- A recess in a robot's shell for an emergency stop button.
- Datum: the shell's outer face. The shell is 2 mm aluminium sheet, painted after assembly; two places are flat, one is bowed to a radius of 1000 mm.
- Button: fits a 22.3 mm panel hole, with a nut 30 mm in diameter behind. Its head is 30 mm in diameter, its top 20 mm above the panel, and it travels less than 5 mm.
- A flat hand must latch it; fingers must reach round the head to twist it free.
- The button may stand out 10 mm at most, because the robot drives between pallet stands.
- Yearly: 180.

Flat-hand use wants the head out and narrow stands want it in. I put the button's seat 14 mm deep, so the head stands 6 mm proud: more than its travel and under the 10 mm limit. A 62 mm bore leaves 16 mm all round the head for fingers.

The cup is turned from 6061 bar, which can be welded to the aluminium shell. A 65 mm spigot, 2 mm long, fills the hole in the sheet and ends flush. Behind it the body steps out to 68 mm and rests against the inside of the wall, where it is welded. On the bowed wall the curve falls only 0.6 mm across that width, so the same cup serves there, set back by that much, with the head still 5.4 mm proud.

The floor is 3 mm thick, stiff enough for a hard slap and thin enough for the panel nut.

Painted with the shell, the bare cup would put a blue background behind the red button, and ISO 13850 asks for yellow. So a disc of yellow adhesive film, 60 mm across with a 22.3 mm hole, goes on the floor after painting, before the button is fitted. It lies 1 mm clear of the bore all round, and the button clamps it.

The model, in CadQuery:

```python
"""Stop cup. Welded into the wall from inside and painted with it. It leaves 16 mm all round the button's head for the fingers that twist it.
After painting, a disc of yellow film goes on the cup's floor, behind the red button."""

import cadquery as cq

SKIN_T = 2
CUP_BORE = 62
CUP_D, CUP_SPIGOT, CUP_DEPTH, CUP_FLOOR = 68, 65, 17, 3
BUTTON_HOLE = 22.3
EDGE_BREAK = 0.3

cup = (
    cq.Workplane("XY")
    .circle(CUP_SPIGOT / 2)
    .extrude(-SKIN_T)
    .faces("<Z")
    .workplane()
    .circle(CUP_D / 2)
    .extrude(CUP_DEPTH - SKIN_T)
    .faces(">Z")
    .workplane()
    .cboreHole(BUTTON_HOLE, CUP_BORE, CUP_DEPTH - CUP_FLOOR)
)
cup = cup.faces(">Z").edges(cq.selectors.RadiusNthSelector(0)).chamfer(0.5)
cup = cup.faces("<Z").edges(cq.selectors.RadiusNthSelector(-1)).chamfer(0.5)
cup = cup.faces(">Z").edges(cq.selectors.RadiusNthSelector(-1)).chamfer(EDGE_BREAK)

result = cup
```
